Please design the wheel that takes power from a truck transmission into a power take-off. The transmission's gear has normal module 2.5, 20° pressure angle and a 20° helix, and needs a right-hand mate of 50 teeth. It covers a strip 17 mm wide.

Your wheel is fixed for good on a hardened steel seat, 59.07 mm across and 19 long, with a 6 mm wide key that stands 2.5 mm proud. The housing leaves a radius of 73 mm round the axis.

It carries 187 N m at up to 4,550 rpm, which is 2.8 kN at the teeth and 1.0 kN along the axis. It turns whenever the engine runs, in transmission oil up to 100 °C. 3,000 a year.

The wheel never stops while the engine runs, so its teeth need hard flanks on a tough core. I use 16MnCr5, forged, turned, hobbed, case hardened and ground. The teeth are 17 mm wide, as the mating strip is. That puts 2,800 / (17 × 2.5) = 66 N/mm² on them before the form factor, which is modest for this steel.

The tip radius is about 69 mm, so 4 mm stays free to the housing. Backlash is 0.15 mm.

The 59 mm bore is 0.07 smaller than its seat, so the wheel presses on, and the press holds it along the axis too. A broached keyway, 6 wide and 2.7 deep, takes the key as a backup with 0.2 mm free over its top. The body is a plain solid disc, with 31 mm of steel between keyway and tooth roots.

The model, in CadQuery:

```python
"""Input gear."""

from math import acos, atan, cos, degrees, pi, radians, sin, tan
import cadquery as cq

HELICAL = dict(module=2.5, teeth=50, helix=20, backlash=0.15)
GEAR_FROM = 7
GEAR_TO = 24
STUB_R = 29.5
KEY_W = 6
KEY_H = 6
KEY_FLOOR = STUB_R - 3.5


def polar(r, angle):
    return r * cos(radians(angle)), r * sin(radians(angle))


def toothed(radii=None, *, module, teeth, shift=0, backlash=0, pressure_angle=20, helix=0):
    """An involute outline with a tooth on +x; radii (root, tip), if given, replace the computed ones."""
    pitch = module * teeth / 2 / cos(radians(helix))
    angle = atan(tan(radians(pressure_angle)) / cos(radians(helix)))
    base = pitch * cos(angle)
    root, tip = radii or (pitch + (shift - 1.25) * module, pitch + (shift + 1.02) * module)
    half = (pi / 2 + 2 * shift * tan(radians(pressure_angle))) / teeth - backlash / 2 / pitch + tan(angle) - angle
    steps = [root, (root + tip) / 2, tip]
    flank = [(r, degrees(half - tan(roll := acos(min(base / r, 1))) + roll)) for r in steps]
    outline = cq.Workplane("XY").moveTo(*polar(root, -flank[0][1]))
    for k in range(teeth):
        a, step = 360 * k / teeth, 360 / teeth
        up, down = [polar(r, a - w) for r, w in flank], [polar(r, a + w) for r, w in flank[::-1]]
        outline = (
            outline.threePointArc(up[1], up[2])
            .threePointArc(polar(tip, a), down[0])
            .threePointArc(down[1], down[2])
            .threePointArc(polar(root, a + step / 2), polar(root, a + step - flank[0][1]))
        )
    return outline.close()


width = GEAR_TO - GEAR_FROM
twist = degrees(width * sin(radians(HELICAL["helix"])) / (HELICAL["module"] * HELICAL["teeth"] / 2))

bore = (
    cq.Workplane("XY")
    .circle(STUB_R)
    .extrude(width)
    .union(cq.Workplane("XY").box(KEY_FLOOR + KEY_H + 0.2, KEY_W, width, centered=(False, True, False)))
)

result = toothed(**HELICAL).twistExtrude(width, twist).cut(bore)
```
